A steered, driven axle needs a shaft from its centre drive to the joint at the kingpin, and we build 400 a year. Distances run inward from the kingpin's axis: the joint's block, 7.1 mm wide, is centred at 0 on a 3.46 mm cross pin 11.6 mm long, within 14 mm of free room, and the mating fork, 12 mm across, reaches 3 mm inward of 0 and swings 43 degrees each way; a bearing with a 5 mm bore and an inner ring 6.8 mm outside sits from 10 to 14 mm; the drive has a clear 5.1 mm bore from 64 mm, then a hexagon socket, 4.35 mm over flats, from 73 to 80 mm, where the opposite shaft begins. One jammed wheel puts 3 N m through it.

Two thin sections settle the material. A 4.3 mm hexagon fits the socket, and at 3 N m it sees 3,000 / (0.189 x 4.3³) = 200 MPa in shear. The web behind the fork's throat is only 1.7 mm thick and works harder. Each ear takes 3,000 / 9.6 = 313 N, 7.85 mm from the web's middle, and twists a strip about 10 mm wide: 313 x 7.85 / (0.3 x 10 x 1.7²) = 283 MPa in shear. I use 42CrMo4, turned from quenched and tempered bar, which yields at about 520 MPa in shear, with the shank hardened. Soft-annealed bar won't do, since the web gets no hardening later.

The shaft ends 79.5 mm from the kingpin, 0.5 mm short of the middle, so it can't touch its opposite number. The hexagon is 7.5 mm long and 6.5 mm of it engages. The journal is ground to 5 mm after hardening, and a 6.5 mm shoulder meets the bearing's inner ring.

The fork is 12 mm across, inside the 14 mm of room. Its ears stand 7.2 mm apart for the 7.1 mm block and are reamed together to 3.5 mm, so the pin runs in line. They are 6 mm wide with round ends, and the throat lies 7 mm from the joint's centre to give the mating fork room to swing. The hardening stops short of the throat, which keeps the ears tough.

The part in FreeCAD (millimetres):

```python
"""Front shaft. Its fork lies about the kingpin, at the origin, and its shank runs inward, toward -z. The shank is hardened; journal is larger before grinding."""

import math

import FreeCAD as App
import Part
from FreeCAD import Vector

EDGE = 0.3  # lead-in chamfer
SHAFT_D, SHOULDER_D = 5, 6.5
TUBE_END = 70
DRIVE_HEX = 4.3
DRIVE_HEX_L = 7.5
SHAFT_START = 0.5
KINGPIN_Y = 80
YOKE_D, EAR_W, EAR_GAP, THROAT = 12, 6, 7.2, 7
TRUNNION_D = 3.5
SHAFT_YOKE_BASE = 8.7
X = Vector(1, 0, 0)
Z = Vector(0, 0, 1)


def half_section(points):
    """The face of a turned piece, from (diameter, z) points."""
    corners = [Vector(d / 2, 0, z) for d, z in points]
    return Part.Face(Part.makePolygon(corners + corners[:1]))


def low_end(d, z, edge=EDGE):
    return [(d - 2 * edge, z), (d, z + edge)]


def cut_drive_hex(shape, z, length):
    r = DRIVE_HEX / 2 / math.cos(math.pi / 6)
    corners = [Vector(r * math.cos(i * math.pi / 3), r * math.sin(i * math.pi / 3), z) for i in range(6)]
    drive = Part.Face(Part.makePolygon(corners + corners[:1])).extrude(Z * length)
    waste = Part.makeCylinder(SHAFT_D, length, Vector(0, 0, z)).cut(drive)
    return shape.cut(waste)


def cut_fork(shape):
    """Two round-ended ears about the origin, their pin along x."""
    x, r, side = -YOKE_D, EAR_W / 2, YOKE_D / 2 + 1
    outside = Part.makePolygon([
        Vector(x, r, 0),
        Vector(x, r, -THROAT),
        Vector(x, side, -THROAT),
        Vector(x, side, EAR_W),
        Vector(x, -side, EAR_W),
        Vector(x, -side, -THROAT),
        Vector(x, -r, -THROAT),
        Vector(x, -r, 0),
    ])
    ear_end = Part.Arc(Vector(x, -r, 0), Vector(x, 0, r), Vector(x, r, 0)).toShape()
    waste = Part.Face(Part.Wire(outside.Edges + [ear_end])).extrude(X * (2 * YOKE_D))
    gap = Part.makeBox(EAR_GAP, YOKE_D, THROAT + EAR_W, Vector(-EAR_GAP / 2, -YOKE_D / 2, -THROAT))
    return shape.cut(waste).cut(gap)


def fork_head(base):
    top = EAR_W / 2 + 1  # stands proud until the ears are rounded
    return [*low_end(YOKE_D, -base), (YOKE_D, top), (0, top)]


def ear_bore(d):
    return Part.makeCylinder(d / 2, YOKE_D, Vector(YOKE_D / 2, 0, 0), -X)


journal = SHAFT_D

start, shoulder = SHAFT_START - KINGPIN_Y, TUBE_END + 0.05 - KINGPIN_Y
shaft = half_section([
    (0, start),
    *low_end(journal, start, 0.6),
    (journal, shoulder),
    (SHOULDER_D, shoulder),
    (SHOULDER_D, -SHAFT_YOKE_BASE),
    *fork_head(SHAFT_YOKE_BASE),
]).revolve(Vector(0, 0, 0), Z, 360)
shaft = cut_drive_hex(shaft, start, DRIVE_HEX_L)
shaft = cut_fork(shaft)
shaft = shaft.cut(ear_bore(TRUNNION_D))

result = shaft.removeSplitter()
Part.show(result)
```
